This piece joins an arm's cast forearm to the turning output of its twist joint. Datum: the joint's axis and the output's face; outward is positive.

- Output: 70 mm across and 14 mm high, with sixteen M3 threads on a 62 mm circle, which begin 4 mm under its face. A 3 mm dowel stands 3 mm out, 31 mm from the axis and midway between two of the threads.
- A connector, 18 mm across, comes through the middle to +11. A plug, which holds a fuse, goes on it by hand.
- The joint's fixed ring, 90 mm across, lies round the output, its screw heads up to -11. It should be covered down to -24 without being touched.
- Forearm: a spigot of 75.96 mm enters from +44 and is 18 mm long. Six M4 threads lie evenly round it at +35, the first 30° round from the dowel. Outside, the forearm is 86 mm across.

Twist and bending both peak at 105 N m. Rain, and hands nearby. One an arm, 60 a year.

Sixteen screws and a plug must be reached before the forearm goes on. So the sleeve is open at the far end, with a 76 mm bore down to a 6 mm floor, and the forearm's spigot then enters that bore.

Everything is round and shares one axis, so I turn it from 6061-T6. A 70 mm socket centres it on the output, and the floor has sixteen 3.4 mm holes, a slip hole for the dowel, and a 22 mm hole for the connector. Toward the joint a skirt of 91.5 mm bore runs round the fixed ring with 0.75 mm of air, and clears the screw heads by 1 mm.

At the far end the wall is 5 mm, enough to sink M4 heads flush where hands pass. On the round skin the flat heads would stand 0.2 mm proud at their sides, so the countersinks go 0.3 mm deeper. At 105 N m of twist each of the six screws takes 105 / (6 × 0.038) = 460 N. Bending at 105 N m adds at most 2 × 105 / (6 × 0.038) = 920 N along the axis on one screw, together 1030 N. An M4 of A2-70 stainless steel shears at about 0.6 × 700 × 7.75 = 3250 N, so they hold. Outside, the sleeve tapers from 97 mm to the forearm's 86.

Rain would get in at the seat on the output, over which the skirt holds water when the forearm points down, and through the spigot's 0.04 mm of play, and the live connector lies between them. So I seal both with flange sealant that stays soft: on the seat outside its screws, on the socket's wall, past which water could reach the screw holes, and on the spigot. The forearm then comes off again for the fuse, and its spigot gets fresh sealant each time. The six M4 screws go in with medium thread locker, which seals their threads too. The water in the skirt would also stand on the gap between the fixed ring and the turning output, 4 mm over the skirt's floor. Four 4 mm holes, evenly round the skirt at -12.3, drain it; they begin 0.3 mm over that floor.

The model, in build123d:

```python
"""Forearm sleeve; it joins the forearm's spigot to the output. z runs outward along the twist joint's axis, and the output's face is at z = 32."""

import math
from build123d import *

CLEAR = {2: 2.4, 2.5: 2.9, 3: 3.4, 4: 4.5, 5: 5.5, 6: 6.6, 8: 9}

SUNK_HEAD = {2: (4.48, 1.3), 3: (6.72, 2), 4: (8.96, 2.5), 5: (11.2, 3)}  # ISO 10642: head, key

LEAD = 0.5  # lead-in chamfer
SLIP = 0.03  # a hole that slips over a dowel is reamed as much over size


class MEDIUM:
    """The twist joint's sizes."""

    flange, ring_d, ring_z, mount_m = 4, 90, 18, 3  # the fixed ring, its screws and the flange under it
    out_d, seat_z, out_pcd, out_n, out_m, dowel = 70, 32, 62, 16, 3, 3  # the turning output, with its face at seat_z
    link_wall = 6  # the sleeve's floor


class ELBOW:
    """The housing that carries the joint."""

    drop, band = 120, 12  # from the elbow's axis to the housing's face, and from there to the skirt's rim


CABLE_HOLE = 22
SLEEVE_R = 48.5
SLEEVE_END = 200
ROOT_R = 43
SPIGOT_D = 76
SPIGOT_L = 18
SPIGOT_SCREWS = 6
HEAD_SINK = 0.3  # the spigot's screws go so much deeper, as a flat head stands proud at its sides on the round skin
SKIRT_DRAIN = 4  # the drains empty the skirt round the joint
DOWN = (Align.CENTER, Align.CENTER, Align.MAX)


def polar(r, angle):
    return r * math.cos(math.radians(angle)), r * math.sin(math.radians(angle))


def circle_of(pcd, count=4, start=45):
    return [polar(pcd / 2, start + 360 * k / count) for k in range(count)]


def level(z, up=True):
    """A plane across the z axis that looks up or down; x always keeps its sense, y only when it looks up."""
    return Plane((0, 0, z), x_dir=(1, 0, 0), z_dir=(0, 0, 1 if up else -1))


def half_section(*points):
    """The half section of a turned piece from (diameter, z) corners; a third number chamfers that corner."""
    flat, outline = [Vector(p[0] / 2, p[1]) for p in points], []
    for k, p in enumerate(points):
        if len(p) > 2:
            outline += [flat[k] + (flat[(k + step) % len(flat)] - flat[k]).normalized() * p[2] for step in (-1, 1)]
        else:
            outline.append(flat[k])
    with BuildSketch(Plane.XZ) as section:
        with BuildLine():
            Polyline(*outline, close=True)
        make_face()
    return section.sketch


def drill(d, depth):
    """A hole down from each current place."""
    Cylinder(d / 2, depth, align=DOWN, mode=Mode.SUBTRACT)


def countersink(m, depth, sink=0.0):
    """The head's top lies `sink` under the current place. Hole and cone start `out` above it, as a flat top that only touches a round skin may not cut."""
    out = 1
    r = SUNK_HEAD[m][0] / 2 + sink + out
    with Locations((0, 0, out)):
        drill(CLEAR[m], depth + out)
        Cone(0, r, r, align=DOWN, mode=Mode.SUBTRACT)


def out_screws(g):
    return circle_of(g.out_pcd, g.out_n, 180 / g.out_n)


def socket_steps(g, band):
    """The mouth by which a link sits on a joint's output, as (diameter, z) from the skirt inward: room for the ring's screws, the pilot, the seat."""
    rim, heads = band - g.flange, g.ring_z + g.mount_m + 1
    return [(g.ring_d + 1.5, rim), (g.ring_d + 1.5, heads), (g.out_d, heads, LEAD), (g.out_d, g.seat_z)]


def socket_holes(g):
    """The screws and a dowel through the seat, in the joint's frame."""
    with Locations(level(g.seat_z, up=False)):
        with Locations(out_screws(g)):
            drill(CLEAR[g.out_m], g.link_wall)
        with Locations((g.out_pcd / 2, 0)):
            drill(g.dowel + SLIP, g.link_wall)


def spigot_screws():
    """Places of the screws round the forearm's spigot, on the sleeve's skin; z runs along the forearm."""
    return [Rot(0, 0, 360 * (k + 0.5) / SPIGOT_SCREWS) * Pos(ROOT_R, 0, SLEEVE_END - SPIGOT_L / 2) * Rot(0, 90, 0) for k in range(SPIGOT_SCREWS)]


def skirt_drains(floor):
    """Places of the drains on the skirt, just clear of its floor."""
    return [Rot(0, 0, 45 + 90 * k) * Pos(SLEEVE_R + 1, 0, floor - SKIRT_DRAIN / 2 - 0.3) * Rot(0, 90, 0) for k in range(4)]


# Seat, socket wall and spigot go together with flange sealant that stays soft.
g, zero = MEDIUM, ELBOW.drop + MEDIUM.flange
steps, inner, end = socket_steps(g, ELBOW.band), g.seat_z + g.link_wall, SLEEVE_END - zero
with BuildPart() as sleeve:
    revolve(half_section(*steps, (CABLE_HOLE, g.seat_z), (CABLE_HOLE, inner), (SPIGOT_D, inner), (SPIGOT_D, end, LEAD), (2 * ROOT_R, end),
                         (2 * ROOT_R, end - SPIGOT_L), (2 * SLEEVE_R, steps[1][1] + 2), (2 * SLEEVE_R, steps[0][1], LEAD)), Axis.Z)
    socket_holes(g)
    with Locations((0, 0, -zero)), Locations(spigot_screws()):
        countersink(4, ROOT_R - SPIGOT_D / 2 + 1, HEAD_SINK)
    with Locations(skirt_drains(steps[1][1])):
        drill(SKIRT_DRAIN, 5)

result = sleeve.part
```
